- Joins a stepper to a ball screw slide and houses the screw's thrust bearings. 3,000 a year.
- Datum: screw axis; x = 0 on the outer face of the slide's end plate, +x to the motor. The machine plate lies 36 below the axis.
- End plate: 10 thick, bore 33; a 5 mm dowel stands out 6 at y = 24, z = −17.5; four M4 screws pass at y = ±20.5, z = ±6.5.
- Bearing pair: 28 outside, from x = −8 to 8, with a shim behind: 0.2 at nominal width, picked to each pair from 0.1 to 0.6 in steps of 0.05. A screwed cover, 50 wide with a 32 hub, takes the last 1 mm in its recess and must nip the rings by 0.04.
- Lock nut, 22 across, at x = 11.5 to 19.5; coupling, 25 across, at x = 20 to 52. Both need tools from outside.
- Motor: face at x = 62, pilot 38.1, M5 on a 47.14 square; it must shift slightly to centre.
- Thrust 2.26 kN either way.

Two walls joined by a floor, with round fits at both ends, would waste most of a solid block. At 3,000 a year I die cast it in A380 with a slide at each end, then cut the motor face, pilot and bearing seat in one clamping so that they share an axis. It is painted black.

It is 60 square, so it clears the machine plate by 6. Top and sides are open for the tools.

The bearing seat runs back through the 7 mm rear wall into a 10.5 long spigot, so the pair lies partly inside the end plate. The seat is 15.16 deep. Pair and shim are 16.2 long and the cover's recess adds 1, which leaves the 0.04 nip. That holds at nominal width only: two bearings each 0.12 narrow would turn it into a 0.2 gap, so the pair is measured and the shim picked to suit. The floor behind them is 2.34 thick; thrust shears it at 2,260 / (π × 28 × 2.34) = 11 MPa.

The pilot bore is 38.2, so the motor can centre. Cored pockets in both end faces keep the walls thin.

The part in CadQuery (millimetres):

```python
"""Motor bracket."""

import math
import cadquery as cq

PITCH = {2: 0.4, 3: 0.5, 4: 0.7, 5: 0.8, 6: 1.0}
CLEARANCE = {3: 3.4, 4: 4.5, 5: 5.5}
RUN_OUT = 2.5  # pitches of tap drill under a blind thread
LEAD_IN = 0.5  # chamfer at seats, pilots and shaft ends
EDGE = 0.4  # edge break
REAM_STOCK, REAM_RUN_OUT = 0.2, 0.6  # a reamed hole is drilled so much smaller and deeper
PIN_D = 5
PIN_OUT = 6
PIN_SLIP_D = PIN_D + 0.02
PIN_DEPTH = PIN_OUT + 0.5
MOTOR_X = 159  # inner face of the end plate, from the slide's own origin, as are COVER_X, BEARING_X and SEAT_FLOOR_X; the part's x = 0 lies at BRACKET_X
SIDES = (-1, 1)
PLATE_T = 10
BRACKET_X = MOTOR_X + PLATE_T
BRACKET_L, BRACKET_SIDE, BRACKET_EDGE = 62, 60, 1
REAR_WALL, FRONT_WALL = 7, 7.5
WING_X, WING_Y = 43, 23.5
STEP_X, STEP_Z, LEDGE_X, LEDGE_Z = 17, -13.5, 22, -18
SADDLE_X, SADDLE_Y, SADDLE_Z = 22, 22, -11
MOTOR_PILOT, MOTOR_SQUARE, MOTOR_THREAD = 38.1, 47.14, 11.5  # NEMA 23
PILOT_D = MOTOR_PILOT + 0.1  # the motor centres on the rigid coupling before its screws are tightened
MOTOR_HOLES = [(s * MOTOR_SQUARE / 2, t * MOTOR_SQUARE / 2) for s in SIDES for t in SIDES]
SMALL_HOLE_D, SMALL_HOLE_DEPTH = 3.3, 7
SMALL_HOLES = [(s * 26, t * 16.5) for s in SIDES for t in SIDES]
SPARE_HOLE_D, SPARE_HOLES = 4, [(s * 12, 22) for s in SIDES]
POCKET_RIB, POCKET_RIM, POCKET_RING_R, POCKET_SPOKE, POCKET_BOSS_R, POCKET_CORNER = 2, 1.8, 22.3, 1, 5.3, 0.9
UPPER_POCKET, LOWER_POCKET, REAR_POCKET = (5, 4), (32, 1.3), (25, 1.7)  # depth and draft
MOTOR_LEAD, SMALL_LEAD = (3.6, 7.5), (2.8, 7)  # cored leads for the drills: diameter and depth
RECESS_Y, RECESS_W, RECESSES = 24.5, 5.5, ((5, 50, 8.5), (45, 53, 16))  # from, to, depth: they core the lower corners
SPIGOT_D, SPIGOT_L, SPIGOT_PLAY = 33, 10.5, 0.04
CLOCK_PIN_Y, CLOCK_PIN_Z = 24, -17.5  # the dowel that clocks the bracket on its spigot
OUTER_DRAFT, INNER_DRAFT, CAST_R, CAST_STOCK = 0.7, 1.5, 1, 0.5
PARTING_Z = -BRACKET_SIDE / 2 + BRACKET_EDGE
FIXED_BEARING = (12, 28, 8)  # 7001, a matched pair back to back: bore, outside, width
JOURNAL_D, SEAT_D, BEARING_W = FIXED_BEARING
RING_CLEAR_D = 24  # shoulders touch the outer rings only
COVER_RECESS = 1
COVER_SCREWS = [(s * 20.5, t * 6.5) for s in SIDES for t in SIDES]
COVER_X = BRACKET_X + REAR_WALL
BEARING_X = COVER_X + COVER_RECESS - 2 * BEARING_W
SHIM_T = 0.2
NIP = 0.04
SEAT_FLOOR_X = BEARING_X - SHIM_T + NIP


def slope(degrees):
    return math.tan(math.radians(degrees))


def facing_front(x):
    """Local x is +Y, local y is +Z."""
    return cq.Workplane("YZ", origin=(x, 0, 0))


def facing_rear(x):
    """Local x is -Y, local y is +Z."""
    return cq.Workplane(cq.Plane(origin=(x, 0, 0), xDir=(0, -1, 0), normal=(-1, 0, 0)))


def turned(outline):
    """A half section (x, radius), revolved about X."""
    return cq.Workplane("XY").polyline(outline).close().revolve(360, (0, 0, 0), (1, 0, 0))


def polygon(points):
    return cq.Sketch().polygon([*points, points[0]])


def both_sides(half):
    """A whole outline from its +Y half."""
    return half + [(-y, z) for y, z in reversed(half)]


def face_pockets(workplane, side, depth, draft):
    """The two cored pockets above (side 1) or below (side -1) the pilot, on an end face."""
    top = BRACKET_SIDE / 2 - POCKET_RIM
    inner, outer = POCKET_RIB / 2, MOTOR_SQUARE / 2
    pocket = (
        polygon([(inner, side * (POCKET_SPOKE + inner)), (outer, side * (POCKET_SPOKE + outer)),
                 (outer, side * top), (inner, side * top)])
        .circle(POCKET_RING_R, mode="s")
        .push([(outer, side * outer)])
        .circle(POCKET_BOSS_R, mode="s")
        .reset()
        .vertices()
        .fillet(POCKET_CORNER)
        .reset()
    )
    return workplane.placeSketch(pocket).extrude(depth, taper=draft).mirror("XZ", union=True)


def bracket_saddle():
    """The floor under the coupling. It runs on level from the step, over the rear pockets, and then rises to the edges of the trough."""
    lean, half = slope(INNER_DRAFT), BRACKET_SIDE / 2
    foot, rim = SADDLE_Y + lean * (SADDLE_Z - LEDGE_Z), SADDLE_Y + 2 * CAST_R
    end_view = (
        polygon(both_sides([(rim, -half), (rim, LEDGE_Z - 0.2), (foot, LEDGE_Z), (SADDLE_Y, SADDLE_Z)]))
        .vertices(cq.selectors.BoxSelector((-half, LEDGE_Z - 0.1, -1), (half, LEDGE_Z + 0.1, 1)))
        .fillet(CAST_R)
        .reset()
    )
    side_view = (
        polygon([(0, STEP_Z), (SADDLE_X, STEP_Z), (SADDLE_X - lean * STEP_Z, 0), (0, 0)])
        .vertices(cq.selectors.NearestToPointSelector((SADDLE_X, STEP_Z, 0)))
        .fillet(CAST_R)
        .reset()
    )
    return (
        cq.Workplane("YZ").placeSketch(end_view).extrude(BRACKET_L)
        .cut(cq.Workplane("XZ").placeSketch(side_view).extrude(half, both=True))
    )


def bracket_window():
    """The room between the two walls: open above and at both sides, with a step, two ledges and a saddle below."""
    top, half = BRACKET_SIDE / 2 + 2, BRACKET_SIDE / 2 + 2
    lean, rear = slope(INNER_DRAFT), REAR_WALL + 0.6 * CAST_STOCK
    side_view = (
        polygon([(rear, top), (rear + slope(OUTER_DRAFT) * (top - STEP_Z), STEP_Z), (STEP_X, STEP_Z), (LEDGE_X, LEDGE_Z),
                 (WING_X - lean * (top - LEDGE_Z), LEDGE_Z), (WING_X, top)])
        .vertices(cq.selectors.BoxSelector((STEP_X - 1, LEDGE_Z - 1, -1), (WING_X - 1, STEP_Z + 1, 1)))
        .fillet(CAST_R)
        .reset()
    )
    trough = cq.Sketch().rect(BRACKET_L / 2, 2 * WING_Y + 1).vertices().fillet(2 * CAST_R + 0.5).reset()
    trough_x = BRACKET_L - FRONT_WALL + CAST_STOCK - BRACKET_L / 4
    downward = cq.Plane(origin=(trough_x, 0, top), xDir=(1, 0, 0), normal=(0, 0, -1))
    return (
        cq.Workplane("XZ").placeSketch(side_view).extrude(half, both=True)
        .cut(bracket_saddle())
        .union(cq.Workplane(downward).placeSketch(trough).extrude(top - SADDLE_Z, taper=INNER_DRAFT))
    )


def bracket_block():
    """The drafted outside of the casting, with stock on both end faces."""
    half = BRACKET_SIDE / 2
    foot = half + slope(OUTER_DRAFT) * half
    head = half - slope(OUTER_DRAFT) * half
    end_view = (
        polygon(both_sides([(foot - BRACKET_EDGE, -half), (foot, PARTING_Z), (head, half)]))
        .vertices(">Y")
        .fillet(BRACKET_EDGE)
        .reset()
    )
    return facing_front(-CAST_STOCK).placeSketch(end_view).extrude(BRACKET_L + 2 * CAST_STOCK)


def front_cores():
    """What the slide at the motor end forms: pilot and trough, bearing seat, four pockets, eight leads."""
    front, wall = BRACKET_L + CAST_STOCK, REAR_WALL + 0.6 * CAST_STOCK
    pilot, bearing, floor = PILOT_D / 2 - CAST_STOCK / 2, SEAT_D / 2 - CAST_STOCK / 2, SEAT_FLOOR_X - BRACKET_X + CAST_STOCK
    cores = turned([(front, 0), (front, pilot), (wall, pilot - slope(OUTER_DRAFT) * (front - wall)), (wall, bearing),
                    (floor, bearing - slope(INNER_DRAFT) * (wall - floor)), (floor, 0)])
    for side, (depth, draft) in ((1, UPPER_POCKET), (-1, LOWER_POCKET)):
        cores = cores.union(face_pockets(facing_rear(front), side, depth + CAST_STOCK, draft))
    for holes, (diameter, depth) in ((MOTOR_HOLES, MOTOR_LEAD), (SMALL_HOLES, SMALL_LEAD)):
        cores = cores.union(facing_rear(front).pushPoints(holes).circle(diameter / 2).extrude(depth, taper=2 * INNER_DRAFT))
    return cores


def rear_cores():
    """What the slide at the rear forms: the shaft opening and two pockets."""
    tip, floor = -SPIGOT_L - CAST_STOCK, SEAT_FLOOR_X - BRACKET_X + CAST_STOCK
    opening = RING_CLEAR_D / 2 - CAST_STOCK
    return (
        turned([(tip, 0), (tip, opening), (floor, opening - 0.2), (floor, 0)])
        .union(face_pockets(facing_front(-CAST_STOCK), -1, REAR_POCKET[0] + CAST_STOCK, REAR_POCKET[1]))
    )


def bracket_recesses():
    recesses = cq.Workplane("XY")
    for start, end, depth in RECESSES:
        outline = (
            cq.Sketch()
            .push([((start + end) / 2, s * RECESS_Y) for s in SIDES])
            .rect(end - start, RECESS_W)
            .reset()
            .vertices()
            .fillet(1.5 * CAST_R)
            .reset()
        )
        recess = cq.Workplane("XY", origin=(0, 0, -BRACKET_SIDE / 2)).placeSketch(outline).extrude(depth, taper=2 * INNER_DRAFT)
        recesses = recesses.add(recess)
    return recesses.combine()


def bracket_casting():
    """The bracket as it leaves the die."""
    root, tip = -CAST_STOCK, -CAST_STOCK - SPIGOT_L
    casting = bracket_block().union(
        turned([(root, 0), (root, SPIGOT_D / 2 + 1.5 * CAST_STOCK), (tip, SPIGOT_D / 2 + CAST_STOCK / 2), (tip, 0)])
    )
    for room in (bracket_window(), front_cores(), rear_cores(), bracket_recesses()):
        casting = casting.cut(room)
    return casting


spigot, reach = (SPIGOT_D - SPIGOT_PLAY) / 2, BRACKET_SIDE
tap_drill_d, tap_drill_depth = 5 - PITCH[5], MOTOR_THREAD + RUN_OUT * PITCH[5]

# rear face, spigot and motor face
bracket = bracket_casting().intersect(
    turned([(-SPIGOT_L, 0), (-SPIGOT_L, spigot - LEAD_IN), (LEAD_IN - SPIGOT_L, spigot), (0, spigot), (0, reach),
            (BRACKET_L, reach), (BRACKET_L, 0)])
)
# seat of the bearing cover
bracket = bracket.cut(
    cq.Workplane("XY", origin=(REAR_WALL, 0, STEP_Z)).box(2 * CAST_STOCK, 2 * reach, reach, centered=(False, True, False))
)
bracket = (
    bracket.copyWorkplane(facing_front(BRACKET_L))
    .pushPoints([(0, 0)])
    .cskHole(PILOT_D, PILOT_D + 2 * LEAD_IN, 90, BRACKET_L - REAR_WALL)
    .copyWorkplane(facing_front(BRACKET_L))
    .pushPoints([(0, 0)])
    .hole(RING_CLEAR_D, BRACKET_L + SPIGOT_L)
    .copyWorkplane(facing_front(REAR_WALL))
    .pushPoints([(0, 0)])
    .cskHole(SEAT_D, SEAT_D + 2 * LEAD_IN, 90, COVER_X - SEAT_FLOOR_X)  # H7 for the 7001 pair
    .copyWorkplane(facing_front(BRACKET_L))
    .pushPoints(MOTOR_HOLES)
    .cskHole(5, 5 + EDGE, 90, MOTOR_THREAD)
    .copyWorkplane(facing_front(BRACKET_L))
    .pushPoints(MOTOR_HOLES)
    .hole(tap_drill_d, tap_drill_depth)
)
for y, z in MOTOR_HOLES:
    drill_point = cq.Solid.makeCone(
        tap_drill_d / 2, 0, tap_drill_d / 2 / slope(140 / 2),
        pnt=cq.Vector(BRACKET_L - tap_drill_depth, y, z), dir=cq.Vector(-1, 0, 0),
    )
    bracket = bracket.cut(cq.Workplane(obj=drill_point))
bracket = (
    bracket.copyWorkplane(facing_front(BRACKET_L))
    .pushPoints(SMALL_HOLES)
    .hole(SMALL_HOLE_D, SMALL_HOLE_DEPTH)
    .copyWorkplane(facing_rear(0))
    .pushPoints(COVER_SCREWS)
    .hole(CLEARANCE[4], REAR_WALL)
    .copyWorkplane(facing_rear(0))
    .pushPoints(SPARE_HOLES)
    .hole(SPARE_HOLE_D, REAR_WALL)
    # blind and reamed
    .copyWorkplane(facing_rear(0))
    .pushPoints([(-CLOCK_PIN_Y, CLOCK_PIN_Z)])
    .cskHole(PIN_SLIP_D, PIN_SLIP_D + 2 * EDGE, 90, PIN_DEPTH)
    .copyWorkplane(facing_rear(0))
    .pushPoints([(-CLOCK_PIN_Y, CLOCK_PIN_Z)])
    .hole(round(PIN_SLIP_D - REAM_STOCK, 1), PIN_DEPTH + REAM_RUN_OUT)
)

result = bracket
```
